Each pole of a four-pole plug-in relay needs a common terminal that takes 10 A at 250 V AC from a flexible lead to the socket, which makes 2,000,000 a year. Measured up from its lower end, the first 6 mm enter the socket as a blade of 0.5 x 2.2 mm; an insulating base with a slot of that size fills the height from 6.7 to 10.6 mm, and the lead, with 0.5 mm² of copper strands, arrives above it, where ribs leave 3.6 mm of width and the coil begins at 16.3 mm. Some customers solder a wire to the blade instead, and pulling the relay out against 40 N loads each of its fourteen blades with about 2.9 N.

I stamp the terminal from 0.5 mm brass strip, the thickness the socket wants, and plate it with silver. It stays flat, so there is no bend to hold in tolerance.

Above the base it widens to 2.6 mm. The two 0.2 mm shoulders rest on the deck and take the pull: 2.9 / (2 x 0.2 x 0.5) = 14.5 MPa. A lug 1.2 mm wide, staked out 0.2 mm under the base, holds it when the relay is pushed in.

The lead's strands hook through a 1 mm eye at 12.2 mm and are welded there. The eye leaves 0.8 mm of brass on each side, so 10 A makes 10 / (1.6 x 0.5) = 12.5 A/mm². A second 1 mm hole, 1.6 mm from the tip, takes a customer's wire. It leaves 0.6 mm², or 17 A/mm², but only over a short neck with wider brass above and below. The tip's corners are rounded by 0.5 mm to find the socket.

The part in OpenSCAD (millimetres):

```openscad
// Common terminal.

$fn = 96;

BLADE_W = 2.2;
BLADE_T = 0.5;
BLADE_L = 6.4;
SOLDER_HOLE_Z = 1.6;
BASE_T = 4.2;
BASE_RELIEF = 0.3;
DECK = BLADE_L + BASE_T;
TAG_W = 2.6;
SMALL_HOLE = 1;
STAKE_W = 1.2;
STAKE_H = 0.35;
STAKE_OUT = 0.2;
COMMON_TOP = 13.5;
LEAD_Z = 12.2;

BLADE_R = 0.5;  // corners at the blade's tip
TAG_R = 0.4;    // corners at the tag's top
underside = BLADE_L + BASE_RELIEF;
eps = 0.01;

module terminal_outline(top) {
    // blade, run up into the tag
    hull() {
        for (side = [-1, 1])
            translate([side * (BLADE_W / 2 - BLADE_R), BLADE_R])
                circle(r = BLADE_R);
        translate([-BLADE_W / 2, DECK])
            square([BLADE_W, eps]);
    }
    // tag
    hull() {
        translate([-TAG_W / 2, DECK])
            square([TAG_W, eps]);
        for (side = [-1, 1])
            translate([side * (TAG_W / 2 - TAG_R), top - TAG_R])
                circle(r = TAG_R);
    }
}

// A block centred on y, from x to x + length, with its top at the underside of the base
module stake(x, length) {
    translate([x, -STAKE_W / 2, underside - STAKE_H])
        cube([length, STAKE_W, STAKE_H]);
}

module terminal() {
    difference() {
        rotate([90, 0, 90])
            linear_extrude(height = BLADE_T, center = true)
                difference() {
                    terminal_outline(COMMON_TOP);
                    for (z = [SOLDER_HOLE_Z, LEAD_Z])
                        translate([0, z])
                            circle(d = SMALL_HOLE);
                }
        stake(-BLADE_T / 2 - eps, STAKE_OUT + eps);
    }
    stake(BLADE_T / 2 - eps, STAKE_OUT + eps);
}

terminal();
```
